Each support leg of a pallet stacker ends in a fork-shaped housing for a rocking pair of load wheels. Please design its side cheek: two per leg, four per truck, 600 a year.

Measure lengths from the rocker pin's axis, which is 42.5 above the floor.
- The leg is a steel bar 127 wide and 50.8 high, its underside 27 above the floor, ending 138 behind the pin.
- Pin: 20 across, 127 long, with a groove for a set screw centred 6.35 from each end, 6.4 wide and 17 across at its bottom; it must not turn or creep out.
- Wheels: 85 across, axles 54 before and behind the pin. The rocker is 100 wide.
- A 12.7 cross plate closes the tip, its front face 118 ahead of the pin. A second, 24 long, lies over the pin, 66 above the floor.
- The lifting fork comes down around the leg: 134 clear between its sides, its roof 84 above the floor.

Each leg carries 9.1 kN at the pin.

Half the leg's load, 4.5 kN, acts 138 ahead of the joint, so the cheek's root sees 0.63 kN m. In 12.7 mm S355 at the leg's full 50.8 depth that is 115 MPa. Two such cheeks leave 101.6 between them for the 100 rocker when they stand flush with the bar.

The root weld carries all of this, and the fork passes 3.6 away, so an outside bead has no room. Both upright edges of the end are bevelled 5.5, the weld goes right through, and it is ground flush.

The lower edge dips to 21 above the floor under the pin. That leaves 11.5 of steel below the hole and enough length for an M6 set screw from beneath, which locks the pin. The tip runs to 122, just past the cross plate.

The outline is laser-cut. The 20 bore is reamed in line with its twin after welding, because heat would pull finished holes out of line.

The model, in CadQuery:

```python
"""Leg cheek. x runs toward the tip, with the pin's axis at 768; y is the height above the floor, and z the thickness."""

import cadquery as cq

T13 = 12.7
FORK_Y = 85
LOAD_Y = FORK_Y + 683
LOAD_D = 85
LEG_H = 50.8
LEG_Z = 27
LEG_END_Y = 630
LEG_TIP_Y = 890
LEG_BEVEL = 5.5
AXLE_D = 20

top = LEG_Z + LEG_H

part = (
    cq.Workplane("XY")
    .polyline([
        (LEG_END_Y, LEG_Z),
        (LOAD_Y - 40, 21),
        (LOAD_Y + 40, 21),
        (LEG_TIP_Y, 34),
        (LEG_TIP_Y, top),
        (LEG_END_Y, top),
    ])
    .close()
    .extrude(T13)
)
part = part.edges("|Z").edges("<Y").fillet(50)
part = part.edges("|Z").edges(">X").fillet(5)

part = part.cut(cq.Workplane("XY").center(LOAD_Y, LOAD_D / 2).circle(AXLE_D / 2).extrude(T13))
part = part.cut(cq.Workplane("XZ").center(LOAD_Y, T13 / 2).circle(6 / 2).extrude(-LOAD_D / 2))  # set screw of the pin

result = part.faces("<X").edges("|Y").chamfer(LEG_BEVEL)
```
